- Covers the hydraulic hoses along the forearm of an underwater manipulator, so they don't snag on structures.
- Datum: the line from the elbow pivot (0) to the wrist pivot (378 mm).
- Hoses to the wrist run up to 95 mm out from the arm's middle plane. Near the elbow they rise to 80 mm above the line. Two more, to the wrist's tilt cylinder under the forearm, loop up to about 130 mm out.
- Seats: four standoffs with M8 threads, their ends 95 mm each side of the middle plane, at 130 mm along and 10 mm below the line, and at 291 mm along and 12 mm below.
- The wrist, tilted up 60°, swings back to about 325 mm along, above the line.
- Must come off for hose changes. Seawater, light knocks.
- 10 a year.

A hood open at the bottom drops over the hoses last and lifts off with four screws. I fold it from one 3 mm blank of 5052-H32, which bends without cracking and stands seawater. A moulded shell would need a tool for ten parts a year.

Inside it is 190 mm wide, so the sides lie flat on the standoffs, and its back is 110 mm above the pivot line, 30 mm over the highest hose. Two 25 mm bevels replace the square corners. That makes four easy 45° bends with a 6 mm inside radius, and no sharp edge to catch.

The back runs from 5 to 300 mm, which leaves 25 mm to the raised wrist. Below the bends the sides slope, from the elbow end to 130 mm along and forward to 328 mm at the wrist. The ends stay square as far down as the bends reach, so the press brake works on straight edges. Four 9 mm holes take the M8 screws.

The hood misses two hoses: those to the tilt cylinder loop about 32 mm beyond its sides and can still snag. Before the arm is used they must be led down inside the sides, within 95 mm of the middle plane. Their ends under the arm stay bare either way.

The model, in build123d:

```python
"""Forearm cowl."""

import math
from collections import namedtuple
from build123d import *

def both(size):
    return -size, size


def inset(points, by, shut=True):
    """The line that runs so far to the left of these points."""
    spots, moved = [complex(*p[:2]) for p in points], []
    lefts = [1j * (b - a) / abs(b - a) for a, b in zip(spots, spots[1:] + spots[:1])]
    for k, spot in enumerate(spots):
        a, b = lefts[k - 1 if shut or k else 0], lefts[k if shut or k < len(spots) - 1 else k - 1]
        spot += by * (a + b) / (1 + (a * b.conjugate()).real)
        moved.append((spot.real, spot.imag))
    return moved


def rounded(points, radius):
    return [(*p[:2], radius) for p in points]


CLEAR = {3: 3.4, 4: 4.5, 5: 5.5, 6: 6.6, 8: 9, 10: 11, 12: 13.5, 16: 17.5, 20: 22, 24: 26, 30: 33}
INNER_GAP = 54
FOREARM_T = 18
Cowl = namedtuple("Cowl", "half bevel back ends side screws")
COWL_T = 3
COWL_SCREW = (8, 10)
PILLAR_L = 50
FOREARM_COWL = Cowl(INNER_GAP / 2 + FOREARM_T + PILLAR_L, 25, 110, (5, 300), [(130, -42, 20), (335, -36, 20)], [(130, -10), (291, -12)])
ADD, CUT, KEEP = Mode.ADD, Mode.SUBTRACT, Mode.INTERSECT


def closed(corners):
    """A face through corners, each a point or the start, middle and end of an arc."""
    edges = []
    for here, after in zip(corners, corners[1:] + corners[:1]):
        if len(here) == 3:
            edges.append(Edge.make_three_point_arc(*here))
        if (here[-1] - after[0]).length > 1e-6:
            edges.append(Edge.make_line(here[-1], after[0]))
    face = Face(Wire(edges))
    return face if face.normal_at().Z > 0 else -face


def outline(points):
    """A polygon of (u, v) or (u, v, corner radius)."""
    spots, corners = [Vector(p[0], p[1]) for p in points], []
    for k, spot in enumerate(spots):
        radius = points[k][2] if len(points[k]) > 2 else 0
        back, on = (spots[k - 1] - spot).normalized(), (spots[(k + 1) % len(spots)] - spot).normalized()
        half = math.acos(max(-1, min(1, back.dot(on)))) / 2
        if radius:
            leg = radius / math.tan(half)
            corners.append((spot + back * leg, spot + (back + on).normalized() * (radius / math.sin(half) - radius), spot + on * leg))
        else:
            corners.append((spot,))
    return closed(corners)


def disc(diameter, centre=(0, 0)):
    return Face(Wire.make_circle(diameter / 2, Plane((*centre, 0))))


def folded(underside, thickness):
    """The section of a sheet that is bent to the left, with an inside radius of two thicknesses."""
    top = inset(underside, thickness, False)[::-1]
    return outline([underside[0], *rounded(underside[1:-1], 3 * thickness), underside[-1], top[0], *rounded(top[1:-1], 2 * thickness), top[-1]])


def prism(sketch, axis, start, end, mode=ADD):
    """Extrudes a sketch along x (drawn in y, z), y (drawn in x, z) or z (drawn in x, y)."""
    plane, way = {"x": (Plane.YZ, Vector(1, 0, 0)), "y": (Plane.XZ, Vector(0, 1, 0)), "z": (Plane.XY, Vector(0, 0, 1))}[axis]
    faces = [Pos(way * min(start, end)) * (plane * face) for face in (sketch if isinstance(sketch, list) else [sketch])]
    extrude(Sketch(faces), abs(end - start), dir=way, mode=mode)


def holes(points, diameter, axis, start, end):
    prism([disc(diameter, p) for p in points], axis, start, end, CUT)


def cowl_section(cowl):
    """Its outside, across the link."""
    half, back, low = cowl.half + COWL_T, cowl.back + COWL_T, min(p[1] for p in cowl.side)
    return [(half, low), (half, back - cowl.bevel), (half - cowl.bevel, back), (cowl.bevel - half, back), (-half, back - cowl.bevel), (-half, low)]


def cowl_side(cowl):
    """Its ends are square as far down as the bends reach."""
    (rear, front), back, square = cowl.ends, cowl.back + COWL_T, cowl.back - cowl.bevel - 5 * COWL_T
    return outline([(rear, back), (rear, square, 15), *cowl.side, (front, square, 15), (front, back)] if cowl.side[0][0] != rear else [(rear, back), *cowl.side, (front, back)])


cowl = FOREARM_COWL

with BuildPart() as shell:
    prism(folded(cowl_section(cowl), COWL_T), "x", cowl.ends[0], max(cowl.ends[1], cowl.side[-1][0]))
    prism(cowl_side(cowl), "y", *both(2 * cowl.half), KEEP)
    holes(cowl.screws, CLEAR[COWL_SCREW[0]], "y", *both(2 * cowl.half))

result = shell.part
```
